Behind a motor-driven ball nut, a screw needs a tube to run into. The same part anchors the drive to its rear pivot. Distances run forward from the pivot's axis.

- Pivot bearing: 10 × 26 × 12 mm, centred in a fork 30 wide.
- Screw: its round tip, 17.8 across, comes back to 22.7 in use and to 19 against its end stop. It must be guided sideways.
- Nut housing: a 44 mm recess. A cap with a 40.4 mm hole presses forward at 166; the part's front face, at 170, must press on a ring of 33.5 to 36.9 mm diameter.
- A frame lies 24 above the pivot's axis. The drive slopes down from it by 15 to 20°.
- Load: 2.45 kN push or pull.
- Ten a year, indoors.

The cap's hole sets the outside: a 40 mm barrel passes it, and a collar of 43.95, 4 mm thick, is caught behind it. The collar's front face presses on the ring.

An 18 mm bore guides the 17.8 tip. It stops at 18 mm from the pivot, 1 mm short of the tip's last position, and leaves 5 mm of metal to the bearing seat.

The rear end is milled to an eye of 16.5 radius and 22 width, which clears the frame above and leaves 4 mm on each side in the fork. The bearing sits against a shoulder. The eye's sides carry 2,450 / 169 = 14 MPa.

Barrel, collar and bore are turned from 6061 bar, so they share one axis. Anodising hardens the bore where the tip slides.

CAD program (CadQuery, mm):

```python
"""Long guide cylinder."""

from math import sqrt
import cadquery as cq

LEAD_IN = 0.5
EYE_BEARING = (10, 26, 12)
EYE_SEAT = (EYE_BEARING[1] - 0.02, EYE_BEARING[2])  # N7
BARREL_D, BARREL_NECK, BARREL_END, BARREL_COLLAR, GUIDE_BORE, GUIDE_FLOOR = 40, 138, 142, 44, 18, 18
EYE_R = 16.5
EYE_W = 22
EYE_FLATS = 50
CYLINDERS = {"hip": ("Long guide cylinder", 28), "knee": ("Guide cylinder", 0)}  # and how much further back its eye lies, for the longer stroke


def guide_cylinder_blank(joint):
    neck, end = (z + CYLINDERS[joint][1] for z in (BARREL_NECK, BARREL_END))
    barrel_r, collar_r, bore_r = BARREL_D / 2, (BARREL_COLLAR - 0.05) / 2, GUIDE_BORE / 2
    return (
        cq.Workplane("XZ")
        .polyline([
            (0, -EYE_R - 0.5),
            (barrel_r, -EYE_R - 0.5),
            (barrel_r, neck),
            (collar_r, neck),
            (collar_r, end - LEAD_IN),
            (collar_r - LEAD_IN, end),
            (bore_r + 1, end),
            (bore_r, end - 1),
            (bore_r, GUIDE_FLOOR),
            (0, GUIDE_FLOOR),
        ])
        .close()
        .revolve(360, (0, 0, 0), (0, 1, 0))
    )


def eye_outline():
    """The outline that a band takes round the eye and a larger circle up the barrel."""
    top_r = BARREL_D / 2 + 4
    lean = (EYE_R - top_r) / BARREL_D
    out = sqrt(1 - lean**2)
    return (
        cq.Workplane("XZ")
        .moveTo(EYE_R * out, EYE_R * lean)
        .lineTo(top_r * out, BARREL_D + top_r * lean)
        .threePointArc((0, BARREL_D + top_r), (-top_r * out, BARREL_D + top_r * lean))
        .lineTo(-EYE_R * out, EYE_R * lean)
        .threePointArc((0, -EYE_R), (EYE_R * out, EYE_R * lean))
        .close()
    )


def eye_seat(width):
    """The seat of an end bearing, along y, with its shoulder."""
    outer, wide = EYE_SEAT
    seat_r, shoulder_r = outer / 2, (round(outer) - 3) / 2
    return (
        cq.Workplane("XY")
        .polyline([
            (0, width / 2),
            (seat_r + LEAD_IN, width / 2),
            (seat_r, width / 2 - LEAD_IN),
            (seat_r, -wide / 2),
            (shoulder_r, -wide / 2),
            (shoulder_r, -width / 2),
            (0, -width / 2),
        ])
        .close()
        .revolve(360, (0, 0, 0), (0, 1, 0))
    )


joint = "hip"

p = guide_cylinder_blank(joint)
around_eye = cq.Workplane("XY").box(2 * BARREL_D, 2 * BARREL_D, 2 * BARREL_D)
p = p.cut(around_eye.cut(eye_outline().extrude(BARREL_D + 1, both=True)))
for way in (-1, 1):
    flat = cq.Workplane("XY").box(2 * BARREL_D, BARREL_D - EYE_W / 2, BARREL_D + EYE_FLATS)
    p = p.cut(flat.translate((0, way * (BARREL_D + EYE_W / 2) / 2, (EYE_FLATS - BARREL_D) / 2)))
p = p.cut(eye_seat(EYE_W))

result = p
```
